This aircraft lands on its back under a parachute. Please design the beam that keeps the top of its body from caving in, at y = 218 mm.

In a 25 g touchdown the ground pushes on the crown with 1.7 kN. The beam must carry that to a 3 mm plywood deck, whose upper face is at z = 33, and to two 3 mm plywood walls with inner faces at x = ±117.5. Each wall has a slot for a tab, 6.2 mm wide and 18.2 mm high, centred at y = 221 and z = 47. Above it is a 1 mm plastic shell. Its inner face is at z = 71 on the centre line and 68 at the walls.

The shell warms by 35 K in the sun and grows 0.28 % more than wood, so it must be able to slide. It is bedded on 2 mm of elastic adhesive. Mass matters. One per aircraft, 300 a year.

The beam is a solid arch of 6 mm birch plywood, laser-cut with the face grain along the span, standing on the deck from wall to wall. An 18 mm high tab at each end enters the wall.

The elastic bead cannot carry a landing, so four pips, 16 mm long at x = ±30 and ±90, reach to 0.05 mm under the shell. They bear the load, set the bead's thickness and let the shell slide.

Between the pips the beam is 36 mm high. If all four share 1.7 kN, the middle sees 1,700 × 28.75 mm = 49 N·m, and 6 × 36² / 6 = 1,296 mm³ gives 38 MPa. If only the inner pair bears, it is about 57 MPa, close to what birch plywood stands, so a drop test must settle it. Windows would cut into that section, so there are none.

The part in CadQuery (millimetres):

```python
"""Front crown beam, drawn flat: x is the aircraft's x, y is its z, and the thickness fills its y = 218 to 224."""

import math
import cadquery as cq

SEAM = 335
LEADING = [(0, -35), (100, -27), (200, -9), (335, 32), (450, 86), (600, 158), (800, 249), (1000, 337), (1200, 425), (1280, 465),
           (1360, 516), (1440, 580), (1520, 648), (1560, 685), (1582, 715), (1594, 745), (1600, 780)]
TRAILING = [(0, 841), (100, 835), (200, 811), (335, 753), (460, 676), (545, 624), (600, 602), (665, 594), (760, 606), (860, 630),
            (1032, 684), (1270, 770), (1510, 856), (1560, 874), (1582, 881), (1594, 878), (1600, 866)]
CROWN = [(0, 72), (150, 68), (335, 56), (600, 38), (800, 28), (1032, 21.6), (1150, 21), (1270, 19.8), (1350, 18.6), (1430, 16.6),
         (1510, 14), (1560, 10), (1585, 6), (1600, 1.8)]
BELLY = [(0, 33), (150, 31), (335, 24), (600, 15), (1032, 9), (1510, 5.4), (1560, 4.2), (1585, 2.9), (1600, 1.2)]
AIRFOIL = {1: (1.0, 1.0, 0.3), -1: (1.25, 0.55, 1.8)}  # fullness at nose, middle and tail, above (1) and below (-1); the tail is reflexed, which trims the wing
CENTRE_SKIN, PANEL_SKIN = 1.0, 0.8
TAIL_LAND = 0.35  # each skin is thinned by this much at the trailing edge, which gives the bond a land
GLUE = 0.1
PLY = 3
WEB, BEAD, PIP, PIP_GAP = 2, 2, 16, 0.05  # ABS ribs; the bead; the waxed pips that keep it so thick, and on which the shells slide: length, and gap
BEAM_PIPS = (-90, -30, 30, 90)
WALL_X = 117.5
DECK_Z = 30
CROWN_BEAM_YS = (218, 305)
CROWN_T = 6
CROWN_TAB = (47, 18)


def along(rows, x):
    """The value at span station x, on a smooth curve through the rows."""
    def slope(i):
        if i == 0:
            return 0
        before = rows[i][0] - rows[i - 1][0]
        rate = (rows[i][1] - rows[i - 1][1]) / before
        if i == len(rows) - 1:
            return 1.2 * rate
        after = rows[i + 1][0] - rows[i][0]
        return (rate * after + (rows[i + 1][1] - rows[i][1]) / after * before) / (before + after)

    k = min(sum(row[0] <= abs(x) for row in rows), len(rows) - 1) - 1
    (x0, a), (x1, b) = rows[k], rows[k + 1]
    step, t = x1 - x0, (abs(x) - x0) / (x1 - x0)
    return (1 + 2 * t) * (1 - t) ** 2 * a + t * t * (3 - 2 * t) * b + step * t * (1 - t) * ((1 - t) * slope(k) - t * slope(k + 1))


def spread(a, b, count):
    return [a + (b - a) * k / count for k in range(count + 1)]


def airfoil(s, side):
    nose, middle, tail = AIRFOIL[side]
    return math.sqrt(s) * (1 - s) * (nose * (1 - s) ** 2 + 2 * middle * s * (1 - s) + tail * s * s)


AIRFOIL_PEAK = {side: max((airfoil(s, side), s) for s in spread(0, 1, 200)) for side in AIRFOIL}


def wall_at(x):
    return CENTRE_SKIN if abs(x) < SEAM else PANEL_SKIN


def chord_ends(x, inset=0):
    """Leading and trailing y at x, inside a skin that is inset thick."""
    lean = math.hypot(1, along(LEADING, abs(x) + 0.5) - along(LEADING, abs(x) - 0.5))
    return along(LEADING, x) + inset * lean, along(TRAILING, x)


def rise(x, s, side, wall, inner):
    """z of the skin at the share s of the chord."""
    peak, peak_at = AIRFOIL_PEAK[side]
    share = airfoil(s, side) / peak
    skin = 0 if inner else wall * (share if s < peak_at else 1)
    return side * ((along(CROWN if side > 0 else BELLY, x) - wall) * share - TAIL_LAND * s ** 8 + skin)


def skin_z(x, y, side, inner=False):
    front, back = chord_ends(x, wall_at(x) * inner)
    return rise(x, min(max((y - front) / (back - front), 0), 1), side, wall_at(x), inner)


def spar_z(x, y, side, thick=WEB, gap=GLUE):
    return side * (min(abs(skin_z(x, at, side, True)) for at in (y, y + thick)) - gap)


def bedded(piece, stations, thick):
    """A frame piece(gap), which leaves room for the elastic bead but for a pip at each station."""
    pips = cq.Workplane("XY").pushPoints([(at, 0) for at in stations]).rect(PIP, 200).extrude(thick)
    return piece(BEAD).union(piece(PIP_GAP).intersect(pips))


def arch(y, start, end, thick, gap):
    """A beam between the deck, or a tray, and the upper shell."""
    top = [(x, spar_z(x, y, 1, thick, gap)) for x in spread(start, end, 8)]
    return (
        cq.Workplane("XY")
        .moveTo(start, DECK_Z + PLY)
        .lineTo(*top[0])
        .spline(top[1:], includeCurrent=True)
        .lineTo(end, DECK_Z + PLY)
        .close()
        .extrude(thick)
    )


y = CROWN_BEAM_YS[0]
thick = CROWN_T
tab = CROWN_TAB

tabs = (
    cq.Workplane("XY")
    .pushPoints([(WALL_X, tab[0]), (-WALL_X, tab[0])])
    .rect(2 * PLY, tab[1])
    .extrude(thick)
)
beam = bedded(lambda gap: arch(y, -WALL_X, WALL_X, thick, gap), BEAM_PIPS, thick).union(tabs)

result = beam
```
